Two of these line up a storage card with the server board below it and a cable plate above it, before any electrical contact touches.

Datum: top face of the card's board, z up. The board is 2.0 mm thick with a 1.70 mm hole, and must hold the pin firmly against pulls either way. A 1.4 mm plastic plate lies on each face of the board. Both plates grip a 1.6 mm shank, and the upper one has a recess against the board, 2.5 mm in diameter and 0.4 mm deep. Spring contacts stand 0.2 mm proud of both plates.

The server and the cable plate have locating holes for a 1.6 mm shank. Each end must enter its hole at least 1.5 mm before the contacts touch, and find it when placed by hand. The bay floor is at z = −5.9 mm. Indoor air, repeated mating; 400,000 a year.

Stainless steel 304 wire, cold headed, gives a hard, clean shank without turning. The pin is 11 mm long. Below, it reaches z = −5.6 mm, so its tip leads the contacts by 5.6 − 2.0 − 1.4 − 0.2 = 2.0 mm and stays 0.3 mm off the floor. Above, it reaches 5.4 mm and leads by 3.8 mm.

Both noses taper from 1.6 to 1.0 mm over 1.2 mm, which forgives about 0.3 mm of misplacement. The price is that the full shank leads the lower contacts by only 0.8 mm.

The board is gripped by a rolled knurl of 1.78 mm in the 1.70 mm hole, with a short cone to start it. The plain shank passes through that hole freely, so the pin goes in from above until a 2.3 mm collar, 0.35 mm thick, lands on the board and sets the height. The collar fits inside the plate's recess.

The part in CadQuery (millimetres):

```python
"""Guide pin."""

import cadquery as cq

BOARD_T = 2
GUIDE_D = 1.6
GUIDE_UP, GUIDE_NOSE, GUIDE_TIP = 5.4, 1.2, 1
GUIDE_DOWN = 5.6  # it leads the lower contacts by 2
KNURL_D = 1.78
COLLAR_D = 2.3
COLLAR_T = 0.35
PLAY = 0.3
GUIDE_PROFILE = [(0, -GUIDE_DOWN), (GUIDE_TIP / 2, -GUIDE_DOWN), (GUIDE_D / 2, GUIDE_NOSE - GUIDE_DOWN), (GUIDE_D / 2, -BOARD_T),
                 (KNURL_D / 2, PLAY - BOARD_T), (KNURL_D / 2, 0), (COLLAR_D / 2, 0), (COLLAR_D / 2, COLLAR_T), (GUIDE_D / 2, COLLAR_T),
                 (GUIDE_D / 2, GUIDE_UP - GUIDE_NOSE), (GUIDE_TIP / 2, GUIDE_UP), (0, GUIDE_UP)]

pin = cq.Workplane("XZ").polyline(GUIDE_PROFILE).close().revolve(360, (0, 0, 0), (0, 1, 0))

result = pin
```
